- Purpose: hold the outer ring of the forearm's roll bearing in a robot's elbow, and carry the seal in front of it.
- Datum: the bearing's front face, z = 0, forward positive; all on the roll axis.
- Bearing: crossed-roller, outer ring Ø122 to Ø135. It stands 0.2 mm proud of the elbow's face.
- Elbow: eight M4 threads on Ø145, the first 22.5° from straight down. An O-ring, 135 × 1.5, lies round the bearing in the elbow's face and seals against the ring's back.
- Seal: 118 × 132 × 7, running on a Ø118 sleeve that turns inside.
- The forearm's flange, Ø138, turns at z = 14. With the axis at zero, the dimple on its rim is straight down.
- Load: tilting moment up to about 300 N·m when the arm brakes hard.
- Spatter, dust and coolant mist in front, grease behind.
- 2,000 a year.

Everything here is round, so the ring is turned from 6061-T6 tube, then drilled and painted.

- The rear bore is Ø127. With its 0.5 mm chamfer it bears on the outer 3.5 mm of the bearing's ring and stays clear of the inner one. As the bearing stands 0.2 mm proud, the screws load the bearing and not the elbow's face.
- The seal's pocket is Ø132 and 8 deep, for a seal 7 wide.
- The ring is 12 high, which leaves 2 mm to the turning flange.
- Under 300 N·m the worst screw sees 4 × 300 / (8 × 0.145) = 1.0 kN, which suits an M4.
- Heads sit in Ø7.5 counterbores, 4.5 deep, so nothing stands up toward the flange. With an outside of Ø155 they keep 1.25 mm of metal outside and 2.75 mm to the seal's pocket.
- A dimple on the front marks the axis's zero.

CAD program (build123d, mm):

```python
"""J4 clamp ring, on the roll axis. The bearing's front face, z = 0 in the brief, is at z = 128 here; -Y is down."""

import math
from typing import NamedTuple
from build123d import *

CLEAR = {3: 3.4, 4: 4.5, 5: 5.5, 6: 6.6, 8: 9, 10: 11, 16: 18}
LEAD_IN = 0.5  # chamfer on the ring's edges
POINT, JIG_POINT = (math.tan(math.radians(90 - angle / 2)) for angle in (140, 118))  # cones of the mill's drills and the jigs'


def way(side):
    """The direction "+X" ... "-Z"."""
    return Vector(*((1 if side[0] == "+" else -1) * (axis == side[1]) for axis in "XYZ"))


def point(side, level, spot=(0, 0)):
    """level is the coordinate along the side's axis, spot the other two in their order."""
    xyz = list(spot[:2])
    xyz.insert("XYZ".index(side[-1]), level)
    return Vector(*xyz)


def on(side, level, spot=(0, 0), turn=0):
    """A place whose z points to that side."""
    across = (0, 1, 0) if side[1] == "X" else (1, 0, 0)
    return Plane(point(side, level, spot), across, way(side)).location * Rot(0, 0, turn)


def polar(radius, angle, centre=(0, 0)):
    return (centre[0] + radius * math.cos(math.radians(angle)), centre[1] + radius * math.sin(math.radians(angle)))


def bolt_circle(diameter, count, start=0, centre=(0, 0)):
    return [polar(diameter / 2, start + 360 * k / count, centre) for k in range(count)]


def corner_arcs(corners):
    """For each corner (u, v) or (u, v, r) of a polygon: the point, or start, middle and end of its fillet."""
    out = []
    for before, here, after in zip([corners[-1], *corners], corners, [*corners[1:], corners[0]]):
        if len(here) == 2:
            out.append([here])
            continue
        tip = Vector(*here[:2])
        back, forth = ((Vector(*p[:2]) - tip).normalized() for p in (before, after))
        half = math.acos(back.dot(forth)) / 2
        leg, sag = here[2] / math.tan(half), here[2] / math.sin(half) - here[2]
        out.append([(p.X, p.Y) for p in (tip + back * leg, tip + (back + forth).normalized() * sag, tip + forth * leg)])
    return out


def polygon(axis, level, corners):
    """Sketch of a polygon with filleted corners across an axis."""
    runs = [[point(axis, level, p) for p in run] for run in corner_arcs(corners)]
    edges = []
    for run, following in zip(runs, [*runs[1:], runs[0]]):
        edges += [Edge.make_three_point_arc(*run)] if len(run) == 3 else []
        edges.append(Edge.make_line(run[-1], following[0]))
    return Face(Wire(edges))


def spun(section, place=Location()):
    """A section of (radius, height) revolved about the z of a place."""
    return place * Solid.revolve(polygon("Y", 0, section), 360, Axis.Z)


def stepped(start, outside, inside=(), edge=0.4):
    """Section of a turned piece from steps (diameter, up to z), with its standing edges chamfered."""

    def flank(steps, sign):
        points, z = [], start
        for k, (diameter, end) in enumerate(steps):
            r = diameter / 2
            rise = [sign * (r - steps[j][0] / 2) if 0 <= j < len(steps) else 9 for j in (k - 1, k + 1)]
            low, high = (r > 0 and edge > 0 and step > edge + 0.2 for step in rise)
            points += [(r - sign * edge, z), (r, z + edge)] if low else [(r, z)]
            points += [(r, end - edge), (r - sign * edge, end)] if high else [(r, end)]
            z = end
        return points

    return flank(outside, 1) + flank(inside or [(0, outside[-1][1])], -1)[::-1]


def sunk(cut, steps):
    """The cutter's room at each spot, from steps of (radius, depth)."""
    section = [(0, -steps[0][1]), *((r, -depth) for r, depth in steps)]
    section += [(0, -steps[-1][1])] if steps[-1][0] else []
    return [spun(section, on(cut.side, cut.top, spot)) for spot in cut.spots]


class Drill(NamedTuple):
    """A hole that ends in the drill's "point", is "flat" at its floor, or is "reamed" to H7."""

    side: str
    spots: list
    d: float
    top: float
    floor: float
    kind: str = "point"
    cone: float = POINT

    def solids(self):
        r, depth = self.d / 2, abs(self.top - self.floor)
        ends = {
            "flat": [],
            "point": [(0, depth + r * self.cone)],
            "reamed": [(r - 0.1, depth), (r - 0.1, depth + 1), (0, depth + 1 + (r - 0.1) * POINT)],
        }
        return sunk(self, [(r, 0), (r, depth), *ends[self.kind]])


def witness(side, spot, level, cone=POINT):
    """One of the two dimples that stand abreast when their axis is at zero"""
    sense = sum(way(side))
    return Drill(side, [spot], 2, level + 0.5 * sense, level - 0.7 * sense, cone=cone)


def machine(cuts):
    """Takes the features out of the part that is being built."""
    for cut in cuts:
        add(cut.solids(), mode=Mode.SUBTRACT)


DRUM_FRONT = 128
J4_CLAMP_D, J4_CLAMP_SCREWS = 155, bolt_circle(145, 8, 22.5)
ROOT_FLANGE = 142
ROOT_RADIUS = 69
J4_CLAMP_SEAT, J4_SEAL = DRUM_FRONT + 7.5, DRUM_FRONT + 4
J4_CLAMP = stepped(DRUM_FRONT, [(J4_CLAMP_D, ROOT_FLANGE - 2)], [(127, J4_SEAL), (132, ROOT_FLANGE - 2)], LEAD_IN)
J4_CLAMP_CUTS = [Drill("+Z", J4_CLAMP_SCREWS, 7.5, ROOT_FLANGE - 2, J4_CLAMP_SEAT, "flat"),
                 Drill("+Z", J4_CLAMP_SCREWS, CLEAR[4], J4_CLAMP_SEAT, DRUM_FRONT - 0.5, "flat"),
                 witness("+Z", (0, -ROOT_RADIUS - 4), ROOT_FLANGE - 2)]
section = J4_CLAMP
cuts = J4_CLAMP_CUTS
gaps = ()

with BuildPart() as piece:
    revolve(polygon("Y", 0, section), Axis.Z)
    machine(cuts)
    if gaps:
        add(gaps, mode=Mode.SUBTRACT)

result = piece.part
```
